We need the port end of a small vacuum gauge. It clamps to a KF16 port and carries the whole gauge on its inlet tube.

Take the sealing face as zero and measure towards the gauge. The standard fixes 30 mm outside, a recess 17.2 mm across and 2.5 deep, a rim 3 mm thick and a back sloping at 15°. The tube is nickel alloy, 12.7 mm outside and 10.92 inside, on the same axis, and its end stands at 4.0 mm. That joint must be leak-tight, with no crevice open to the gas, which may be corrosive.

Someone leaning on the connector puts 10 N·m of bending into the joint. Surroundings are 0 to 80 °C. We make 6,000 a year.

The seal and the tube joint decide this part. It is turned from 316L bar, which resists corrosion and welds to the nickel alloy tube, and is then passivated. Seal face, rim and recess are cut in one chucking, so they run true to each other.

The tube drops into a socket 12.85 mm across, 0.15 over the tube, and stops on its floor at 4.0 mm. The sloping back runs right in to the socket's edge, which makes the flange 5.3 mm thick and the socket 1.3 deep. The bore beyond is 10.92 mm, flush with the tube's, so the weld can be made from inside. That closes the gap round the tube on the gas side and leaves it open to air only.

Between recess and socket floor 1.5 mm of metal remains to take the weld. The outer edges are rounded 0.5 mm. Bending strength at the weld depends on its penetration and has to be tested.

CAD program (build123d, mm):

```python
"""Flange."""

from math import radians, tan
from build123d import *

FLANGE_D, FLANGE_RIM, FLANGE_SLOPE, FLANGE_EDGE = 30, 3, 15, 0.5
RECESS_D, RECESS_DEEP = 17.2, 2.5
TUBE_BORE = 10.92
SOCKET_D = 12.85
TUBE_Z = 4  # floor of the flange's socket
FLANGE_T = FLANGE_RIM + (FLANGE_D - SOCKET_D) / 2 * tan(radians(FLANGE_SLOPE))
UP = (Align.CENTER, Align.CENTER, Align.MIN)

with BuildPart() as flange:
    with BuildSketch(Plane.XZ) as section:
        Polygon((0, 0), (FLANGE_D / 2, 0), (FLANGE_D / 2, FLANGE_RIM), (SOCKET_D / 2, FLANGE_T), (0, FLANGE_T), align=None)
        fillet(section.vertices().group_by(Axis.X)[-1], FLANGE_EDGE)
    revolve(axis=Axis.Z)
    Cylinder(RECESS_D / 2, RECESS_DEEP, align=UP, mode=Mode.SUBTRACT)
    with Locations((0, 0, FLANGE_T)):
        CounterBoreHole(TUBE_BORE / 2, SOCKET_D / 2, FLANGE_T - TUBE_Z)

result = flange.part
```
